- Holds the lip seal under a steering bearing, where a wheel throws mud at it.
- Datum: the bearing's underside, z = 0, up positive.
- Bearing: outer ring 95 outside, 66.5 inside at its lower face; the turning inner ring is 65.5 outside.
- A drive housing with a 95 bore surrounds the bearing and reaches down to z = −1.7.
- Foot plate below: top at z = −2, 10 thick, with a 72 hole.
- Eight M4 screws on an 83 circle, the first at 22.5°, clamp plate, carrier and bearing together.
- Seal: 55 × 63 × 5, running on a 55 neck that turns ±100°.
- The neck's flange, 72 across, turns at z = −13.5 and below.
- 120 a year.

The lip only seals if it runs true to the neck, and the neck runs true to the bearing. So the carrier's flange is turned to 94.96 mm and centred by the same 95 mm bore as the bearing. Rim and seal seat are cut in one chucking.

The flange is 2 mm thick and fills the space between foot plate and bearing, where the eight screws clamp it through 4.5 mm holes. Below it a sleeve, 69 mm outside, hangs in the plate's 72 mm hole and ends at z = −9, above the turning flange. The seal presses into a 63 mm seat, 5.5 mm deep, against a 59 mm shoulder.

A recess 67 mm across and 0.6 mm deep keeps the top face off the turning inner ring. The material is 6061-T6, anodised against wet soil. Turning from tube saves boring out the middle.

The model, in CadQuery:

```python
"""Seal carrier."""

import cadquery as cq

CLEAR = {4: 4.5}

SLEW_D = 95
FOOT_HOLE, SEAL_D, SEAL_W, NECK_D, SEAL_FLANGE, SEAL_Z = 72, 63, 5, 55, 2, -8.5

bottom = SEAL_Z - 0.5
spigot_r = (FOOT_HOLE - 3) / 2
flange_r = (SLEW_D - 0.04) / 2  # the housing's bore centres it and the bearing alike
seal_r = SEAL_D / 2
neck_r = (NECK_D + 4) / 2
recess_r = 67 / 2

outside = [
    (spigot_r - 0.3, bottom),
    (spigot_r, bottom + 0.3),
    (spigot_r, -SEAL_FLANGE),
    (flange_r - 0.3, -SEAL_FLANGE),
    (flange_r, -SEAL_FLANGE + 0.3),
    (flange_r, -0.3),
    (flange_r - 0.3, 0),
]
inside = [
    (seal_r + 0.5, bottom),
    (seal_r, bottom + 0.5),
    (seal_r, SEAL_Z + SEAL_W),
    (neck_r + 0.5, SEAL_Z + SEAL_W),
    (neck_r, SEAL_Z + SEAL_W + 0.5),
    (neck_r, -1.1),
    (neck_r + 0.5, -0.6),
    (recess_r, -0.6),
    (recess_r, -0.2),
    (recess_r + 0.2, 0),
]

result = (
    cq.Workplane("XZ")
    .polyline(outside + inside[::-1])
    .close()
    .revolve(360, (0, 0), (0, 1))
    .faces(">Z")
    .workplane(origin=(0, 0, 0))
    .polarArray(41.5, 22.5, 360, 8)
    .hole(CLEAR[4])
)
```
